Fitted straight on a small motor's shaft, this piece is the first reduction in a toy's gearbox, at about 8,000 rpm. The motor's front face is the datum. A bearing boss stands 1.7 mm proud of it, and the 2 mm shaft, knurled to 2.1 mm, ends at 9.4 mm. The piece drives a nylon wheel of 24 straight teeth, module 0.5 and 20 degrees, 13 mm over the tips. The wheel's axis is 6.6 mm from the datum and 9 mm to the side of the shaft. One turn of the motor must move the wheel by one tooth, and the wheel should not drive the motor back when the power is off. Thrust reaches about 3 N. The train is greased once, at assembly. The bench presses the piece on without lining it up, and 100,000 are made a year.

One tooth a turn means a single-start worm with a lead of π × 0.5 = 1.57 mm. The 9 mm centre distance less the wheel's 6 mm pitch radius leaves 3 mm, so the worm's pitch diameter is 6 mm. The lead angle is then 4.8 degrees, and the wheel can't drive it back while friction stays above about 0.08. I expect that of greased acetal on nylon, but it needs a test.

Six turns make it 9.4 mm long. It starts 2.3 mm from the motor's face, 0.6 mm clear of the boss, and covers the whole stretch that the wheel's tips sweep, from about 3.1 to 10.1 mm.

The bore is 1.9 mm, so the 2.1 mm knurl bites over 7.1 mm of length, at any angle. The wall under the thread is 1.35 mm.

It is moulded in acetal, unlike the wheel's nylon, and parted along its axis with a core for the bore. The gate is on an end face, off the thread.

The model, in CadQuery:

```python
"""Worm. One start, right hand; it locks the train when the motor is off. It runs in silicone grease.
Z = 0 is the end nearest the motor, 2.3 mm from the motor's front face; Z points away from the motor."""

from math import pi, radians, tan
import cadquery as cq

MODULE = 0.5
PRESSURE_ANGLE = 20
DEDENDUM = 1.4
BACKLASH = 0.1
WORM_D = 6
WORM_TURNS = 6
LEAD = pi * MODULE
WORM_BORE = 1.9  # the motor's shaft is knurled to 2.1 where the worm sits
UPRIGHT = (True, True, False)


def both_sides(points):
    return [*((x, -y) for x, y in points), *points[::-1]]


def groove_end(z):
    corners = [cq.Vector(r, 0, z + y) for r, y in both_sides(gap)]
    return cq.Face.makeFromWires(cq.Wire.makePolygon(corners, close=True))


root, tip, slope = WORM_D / 2 - DEDENDUM * MODULE, WORM_D / 2 + MODULE, tan(radians(PRESSURE_ANGLE))
gap = [(r, LEAD / 4 + BACKLASH / 2 + (r - WORM_D / 2) * slope) for r in (root, tip + 0.1)]
faces = [groove_end(-LEAD), groove_end((WORM_TURNS + 1) * LEAD)]
for turn in range(-1, WORM_TURNS + 1):
    helices = [
        cq.Wire.makeHelix(LEAD, LEAD, r, cq.Vector(0, 0, turn * LEAD + y)).Edges()[0]
        for r, y in both_sides(gap)
    ]
    for start, end in zip(helices, helices[1:] + helices[:1]):
        faces.append(cq.Face.makeRuledSurface(start, end))
groove = cq.Solid.makeSolid(cq.Shell.makeShell(faces))

part = cq.Workplane(cq.Plane((0, 0, 0), (1, 1, 0), (0, 0, 1))).cylinder(WORM_TURNS * LEAD, tip, centered=UPRIGHT)
bore = cq.Workplane("XY").circle(WORM_BORE / 2).extrude(WORM_TURNS * LEAD)

result = part.cut(cq.Workplane(obj=groove), clean=False).cut(bore, clean=False)
```
